Please design the piece that joins the two lens rims of a pair of eyeglasses over the nose. Datum: the point midway between the rims' backs, with x sideways, y forward and z up.

The back of each rim is at x = ±8.0. Each rim is 2.0 mm fore and aft and 1.3 mm thick, runs nearly upright there, and is turned 6 degrees in plan with its front toward the midline. The joint must hold on the rim's back and must not soften the rim, which is hard wire.

Worst loads: 5 N down on the middle while the glasses stand on their lenses, 40 mm to each side; and 116 N·mm in plan when the temples are pulled wide. Neither may leave a bend. It sits near skin and sweat, and it is in plain view. We need 40,000 a year.

The finger load gives 2.5 N x 40 mm = 100 N·mm at the middle. I use stainless spring steel wire, 1.8 mm high and 2.3 mm fore and aft, with 0.5 mm rounded corners. Even with bending both ways added up, the worst corner stays below 160 MPa, far under the yield of hard wire.

One section and one radius of 30 mm let it be bent from flat wire. Each end is then milled to a straight rebate at the rim's angle: it butts on the rim's back and laps 0.8 mm over its front, with 0.02 mm of clearance at the middle of the joint. The lap locates the rim fore and aft and gives a second face to weld. The fit is that close because laser welding, which softens the rim only beside the seam, needs closed seams. Brown lacquer goes on after welding.

CAD program (CadQuery, mm):

```python
"""Bridge. Arched wire, each end rebated to its rim.

Origin in the middle of the wire at its crown, 1.1 mm forward of the brief's datum and 0.7 mm above it.
x is sideways; y is up, but leans 35 degrees forward; z is to the rear and leans 35 degrees up.
"""

import cadquery as cq

LENS_X, LENS_Z, TILT, WRAP = 36.2, 15.25, 9, 7
LENS_CURVE = 116
LENS_CENTRE = cq.Vector(0, 0, LENS_CURVE)
LENS_SHAPE = [  # corner, its radius, radius of the side that follows it
    ((-26.6, 14), 7, 125), ((26.4, 13.5), 6.5, 45), ((22.5, -14.1), 6, 130), ((-20.5, -13.1), 10, 38)]
RIM_W = 2
RIM_T = 1.3
RIM_ENDS = (-26, -3.3), (27, -0.4)
RIM_GAP = 0.1  # the liner keeps the lens off the metal
RIM_OUT = RIM_GAP + RIM_T
RIM_LAP, SEAT_GAP = 0.8, 0.02  # bridge and end pieces butt on the rim's outer edge and lap over its front
BRIDGE_Y, BRIDGE_Z, BRIDGE_LEAN = 2.1, 24.5, 35
BRIDGE_W, BRIDGE_EDGE, BRIDGE_R = 1.8, 0.5, 30
BRIDGE_T = 2.3  # fore and aft
BRIDGE_SEAT = 11.9  # along the rim from its nose end
BRIDGE_PLACE = cq.Location((0, BRIDGE_Y, BRIDGE_Z), (1, 0, 0), 90 - BRIDGE_LEAN)


def lens_place():
    return (
        cq.Location((LENS_X, 0, LENS_Z))
        * cq.Location((0, 0, 0), (1, 0, 0), 90 - TILT)
        * cq.Location((0, 0, 0), (0, 1, 0), -WRAP)
    )


def lens_edge():
    """The arcs of the lens's edge under the rim, clockwise on its sphere."""
    outline = cq.Workplane("XY").moveTo(*LENS_SHAPE[0][0])
    for (_, _, radius), (end, _, _) in zip(LENS_SHAPE, LENS_SHAPE[1:] + LENS_SHAPE[:1]):
        outline = outline.radiusArc(end, radius)
    shape = cq.Face.makeFromWires(outline.close().val())
    for corner, radius, _ in LENS_SHAPE:
        point = cq.Vector(*corner)
        vertex = min(shape.Vertices(), key=lambda v: (v.Center() - point).Length)
        shape = shape.fillet2D(radius, [vertex])

    nose, temple = (cq.Vector(*end) for end in RIM_ENDS)
    upper = cq.Workplane(cq.Plane(nose, temple - nose, (0, 0, 1))).box(
        200, 100, 2, centered=(True, False, True)
    )
    shape = shape.intersect(upper.val())

    pole, arcs = LENS_CENTRE * 2, []
    for edge in shape.Edges():
        if edge.geomType() != "CIRCLE":
            continue
        rays = [edge.positionAt(u) - pole for u in (0, 0.5, 1)]
        points = [pole + ray * (pole.Length / ray.Length) ** 2 for ray in rays]  # on the sphere, still tangent arcs
        if points[0].cross(points[2]).z >= 0:
            points.reverse()
        arcs.append(cq.Edge.makeThreePointArc(*points))
    return sorted(arcs, key=lambda arc: arc.positionAt(0.5).x)


def across(path, u):
    """The plane across the lens's edge: x out of the lens, y toward the eye."""
    point, tangent = path.positionAt(u), path.tangentAt(u)
    return cq.Plane(point, (LENS_CENTRE - point).cross(tangent), tangent)


def on_rim(length):
    """The plane across the rim, so far from its nose end."""
    path = cq.Wire.assembleEdges(lens_edge())
    return across(path, length / path.Length())


def bridge_seat():
    """The plane across the right rim, in the frame of the bridge."""
    return cq.Plane(BRIDGE_PLACE.inverse * lens_place() * on_rim(BRIDGE_SEAT).location)


def rim_seat(plane, length):
    """The room that bridge and end piece leave for the rim, from the plane across it."""
    back, lap = RIM_OUT + SEAT_GAP, RIM_OUT - RIM_LAP
    front = -RIM_W / 2 - SEAT_GAP
    return (
        cq.Workplane(plane)
        .polyline([
            (lap - 2 * RIM_W, -2 * RIM_W),
            (lap, -2 * RIM_W),
            (lap, front),
            (back, front),
            (back, front + 2 * RIM_W),
            (lap, front + 2 * RIM_W),
            (lap, 2 * RIM_W),
            (lap - 2 * RIM_W, 2 * RIM_W),
        ])
        .close()
        .extrude(length, both=True)
    )


section = cq.Sketch().rect(BRIDGE_W, BRIDGE_T).vertices().fillet(BRIDGE_EDGE)

bridge = (
    cq.Workplane("YZ")
    .placeSketch(section)
    .revolve(20, (-BRIDGE_R, 0, 0), (-BRIDGE_R, -1, 0))
    .cut(rim_seat(bridge_seat(), 2 * BRIDGE_W))
    .mirror("YZ", union=True)
)

result = bridge
```
